- Job: the bar across the front of a remote-controlled tracked mower. It joins the two frame rails and takes the push when the mower runs into a tree trunk.
- Datum: the mower's middle, the rails' front ends and the rails' top faces.
- Rails: steel tubes 30 mm wide and 40 mm high, centred 309 mm either side of the middle, cut square at the datum.
- Tracks: one each side, from 360 to 510 mm off the middle. Each rounds its front end on a 95 mm radius, about an axis 76 mm behind and 129 mm below the datum. The axis can move 12 mm forward. The bar must clear the track.
- Load: 1,600 N rearward at the middle. The mower weighs 168 kg and travels at 0.94 m/s, so real knocks can be harder.
- Outdoors, wet, scraped by branches.
- 600 a year.

The bar spans 618 mm between rail centres, so 1,600 N at the middle gives at most 1,600 × 0.618 / 4 = 247 N m. A 30 x 40 mm tube in S235, laid flat, puts its 40 mm depth in line with the push. With a 4 mm wall its section modulus is about 4.5 cm³ and the stress about 55 MPa. The spare strength is for knocks harder than the steady push, up to about 6,800 N, where the bar yields. It has then bent 1.8 mm and taken up about 6 J. At full speed the mower carries 168 × 0.94² / 2 = 74 J, so a square hit on a stiff trunk can leave the bar bent.

Laid flat and flush with the rail tops, the bar reaches only 30 mm down. The track's rounded end lies at least 34 mm down, so it passes underneath.

Both ends sweep back 40 degrees on a 120 mm radius and finish 436 mm off the middle, above the tracks. A trunk met off-centre slides along the bend instead of catching a square end, but only as far as the track: from 396 mm off the middle outward, or 371 mm with the track's axis right forward, the track's front stands ahead of the bar and meets the trunk first. One tube bent twice does this without a joint. A 9 mm hole passes down through the bar in line with each rail.

The part in CadQuery (millimetres):

```python
"""Bumper. The origin is the middle of the bar, 20 mm ahead of the rails' front ends and 15 mm below their tops; +x points to the rear, +z up."""

import math
import cadquery as cq

SIDES = (-1, 1)  # left, right
TUBE_W = 30
TUBE_H = 40
RAIL_Y = 309
BUMPER_STRAIGHT = 322
BUMPER_R = 120
BUMPER_SWEEP = 40
BUMPER_TIP = 32
BUMPER_HOLE, BUMPER_WALL, BUMPER_EDGE = 9, 4, 6


def turned(radius, degrees, centre=(0, 0)):
    return centre[0] + radius * math.cos(math.radians(degrees)), centre[1] + radius * math.sin(math.radians(degrees))


def tube_section(w, h, wall, r):
    return cq.Sketch().rect(w, h).vertices().fillet(r).reset().wires().offset(-wall, mode="s").reset()


UP = (0, 0, 1)

bend_centre = (BUMPER_R, BUMPER_STRAIGHT)
bend_middle = turned(BUMPER_R, 180 - BUMPER_SWEEP / 2, bend_centre)
bend_end = turned(BUMPER_R, 180 - BUMPER_SWEEP, bend_centre)
tip = turned(BUMPER_TIP, 90 - BUMPER_SWEEP, bend_end)


def bumper_end(side):
    """The bumper's mouth on that side, z pointing out of it."""
    (x, y), (u, v) = tip, turned(1, 90 - BUMPER_SWEEP)
    return cq.Plane(origin=(x, side * y, 0), xDir=UP, normal=(u, side * v, 0))


path = (
    cq.Workplane("XY")
    .moveTo(tip[0], -tip[1])
    .lineTo(bend_end[0], -bend_end[1])
    .threePointArc((bend_middle[0], -bend_middle[1]), (0, -BUMPER_STRAIGHT))
    .lineTo(0, BUMPER_STRAIGHT)
    .threePointArc(bend_middle, bend_end)
    .lineTo(*tip)
    .wire()
)

holes = (
    cq.Workplane("XY")
    .pushPoints([(0, s * RAIL_Y) for s in SIDES])
    .circle(BUMPER_HOLE / 2)
    .extrude(TUBE_W, both=True)
)

bumper = (
    cq.Workplane(bumper_end(-1))
    .placeSketch(tube_section(TUBE_W, TUBE_H, BUMPER_WALL, BUMPER_EDGE))
    .sweep(path)
    .cut(holes)
)

result = bumper
```
